A drone's battery plug stands up through an opening in a plastic cover, and water must not run down beside it. The plug is an upright oval block, 50 × 92 mm with 24 mm corner radii, and rises 4 mm above the cover's flat floor. The opening is 0.5 mm larger all round, and the plug has to stay free to shift by that much when the battery drops on. From the plug's centre the floor is clear for at least 38 mm along the short axis and 60 mm along the long one. The battery comes down to 6 mm above the floor. The seal sees sun, chemicals and hosing; 20,000 are needed a year.

The seal must hold to the plug but slide on the cover, so it is a flat rubber collar stretched over the plug. EPDM stands sun, water and water-based spray; oils and solvent-based concentrates swell it, so splashes of those must be washed off at once. A flat part with one opening is simple to mould.

A stretched band presses only where it curves. An opening that followed the plug's outline, 0.5 mm tight all round, would grip the rounded ends well but barely touch the two straight sides, 44 mm long, and hosed water could get past. So the opening has a waist: it is 91 mm long, 47 mm across near its ends and 45 mm across at its middle. That is 0.5 mm tight at the ends and 2.5 mm at the middle of each long side; the plug bends these sides straight, and they press on it too. The waist runs smoothly into the ends, because a bow in the straight sides alone would lever the collar off the plug beside them.

The collar reaches 9 mm beyond the plug, to 68 × 110 mm. It laps the cover by 8.5 mm, and by 8 mm when the plug has shifted fully to one side. Once fitted, its long sides bulge by up to 2.5 mm, to 36.5 mm from the plug's centre, or 37 mm with that shift; the floor is clear for 38 mm. It isn't fixed to the cover, so the plug can move.

At 2 mm thick it stays below the plug's top and leaves 4 mm under the battery. The outer edge leans in 30° from upright, so water runs off and the edge is less easily caught.

The part in build123d (millimetres):

```python
"""Plug boot. Grips the plug, 0.5 tight at the ends and 2.5 at the waist, and lies on the cover, so that it keeps water out and lets the plug float.
The plug's centre is at x = 283, y = 0; z = 0 is the cover's floor."""

from math import copysign, radians, sin, tan
from build123d import *

DRAFT = 1
PLUG_X = 283
Z = Vector(0, 0, 1)


def rect(x0, x1, y0, y1):
    return [(x0, y0), (x1, y0), (x1, y1), (x0, y1)]


def rounded(points, radii, close=True):
    """A polyline with an arc in each corner that has a radius."""
    stops = []
    for k, (p, r) in enumerate(zip(points, radii)):
        a, b = (points[k - 1] - p).normalized(), (points[(k + 1) % len(points)] - p).normalized()
        half = radians(a.get_angle(b)) / 2
        stops.append([p + a * (r / tan(half)), p + (a + b).normalized() * (r / sin(half) - r), p + b * (r / tan(half))] if r else [p])
    edges = []
    for k, stop in enumerate(stops):
        if len(stop) > 1:
            edges.append(Edge.make_three_point_arc(*stop))
        if close or k + 1 < len(stops):
            edges.append(Edge.make_line(stop[-1], stops[(k + 1) % len(stops)][0]))
    return Wire(edges)


def sketch(points, z=0, r=0, inset=0):
    """A closed outline of corners (x, y) or (x, y, radius), moved inward by inset."""
    spots = [Vector(p[0], p[1], z) for p in points]
    turn = copysign(1, sum(a.cross(b).Z for a, b in zip(spots, spots[1:] + spots[:1])))
    moved, radii = [], []
    for k, p in enumerate(spots):
        a, b = (p - spots[k - 1]).normalized(), (spots[(k + 1) % len(spots)] - p).normalized()
        moved.append(p + Z.cross(a + b) * (turn * inset / (1 + a.dot(b))))
        radius = points[k][2] if len(points[k]) > 2 else r
        radii.append(radius and max(radius - inset * copysign(1, turn * a.cross(b).Z), 0.3))
    return rounded(moved, radii)


def pad(points, z0, z1, r=0, draft=DRAFT, inset=0):
    """An outline at z0, extruded to z1 and narrowing on the way by its draft."""
    if not draft:
        return Solid.extrude(Face(sketch(points, z0, r, inset)), (0, 0, z1 - z0))
    return Solid.make_loft([sketch(points, z0, r, inset), sketch(points, z1, r, inset + abs(z1 - z0) * tan(radians(draft)))], True)


def cut(*solids):
    for solid in solids:
        add(solid, mode=Mode.SUBTRACT)


PLUG_OVAL = rect(PLUG_X - 25, PLUG_X + 25, -46, 46)
# Corners (x, y, radius); the plug bends the waist straight, so that the long sides press on it too
OPENING = [(PLUG_X + x, y, r) for x, y, r in ((-25, -45.5, 23), (25, -45.5, 23), (22, 0, 230), (25, 45.5, 23), (-25, 45.5, 23), (-22, 0, 230))]

with BuildPart() as part:
    add(pad(PLUG_OVAL, 0, 2, 24, 30, -9))
    cut(pad(OPENING, 0, 2, draft=0))

result = part.part
```
